Each side of the machine has a swinging iron weight of 27 kg. When it is thrown back, it lands on a rubber sleeve, and this part holds that sleeve out from the chassis.

Datum: the outer face of the side plate. The plate is 10 mm thick, has a 30.3 mm hole, and the part will be welded to it. The sleeve has a 30.2 mm bore, is 70 mm across and must sit from 48 to 104 mm out; it is glued on. Nothing else stands within 120 mm of the plate here.

Allow 16 J for a hard throw, stopped in about 5 mm of rubber, so take a peak of 6.4 kN across the part, 76 mm out. It happens several times a day. Make 400 a year, two per machine.

A short cantilever hit sideways is best as one solid round, so the peg is turned from S355 bar, which also welds well.

A 30 mm spigot fills the plate's hole through its full 10 mm and sets the peg's position before welding. Outside the plate the peg grows to 44 mm. The moment there is 6,400 N × 76 mm = 486 N m, and a 44 mm section gives 58 MPa, low enough for a welded joint that takes repeated blows.

At 48 mm it steps down to 30 mm, the sleeve's seat. The step stops the sleeve on its way in. Only 28 mm of lever is left at this point, so the stress is 68 MPa. The seat runs 2 mm past the sleeve and ends in a 2 mm chamfer, which helps to push the rubber on. The peg is coated with the frame.

The part in CadQuery (millimetres):

```python
"""Stop peg."""

import cadquery as cq

SIDE_T = 10
BUFFER_SEAT = 30
BUFFER_Z = (48, 104)
PIN_SPIGOT = 30

spigot = (
    cq.Workplane("XY", origin=(0, 0, -SIDE_T))
    .circle(PIN_SPIGOT / 2)
    .extrude(SIDE_T)
    .faces("<Z")
    .edges()
    .chamfer(1)
)
collar = (
    cq.Workplane("XY")
    .circle(22)
    .extrude(BUFFER_Z[0])
    .edges("%CIRCLE")
    .chamfer(0.5)
)
buffer_end = (
    cq.Workplane("XY", origin=(0, 0, BUFFER_Z[0]))
    .circle(BUFFER_SEAT / 2)
    .extrude(BUFFER_Z[1] + 2 - BUFFER_Z[0])
    .faces(">Z")
    .edges()
    .chamfer(2)
)

result = collar.union(spigot).union(buffer_end)
```
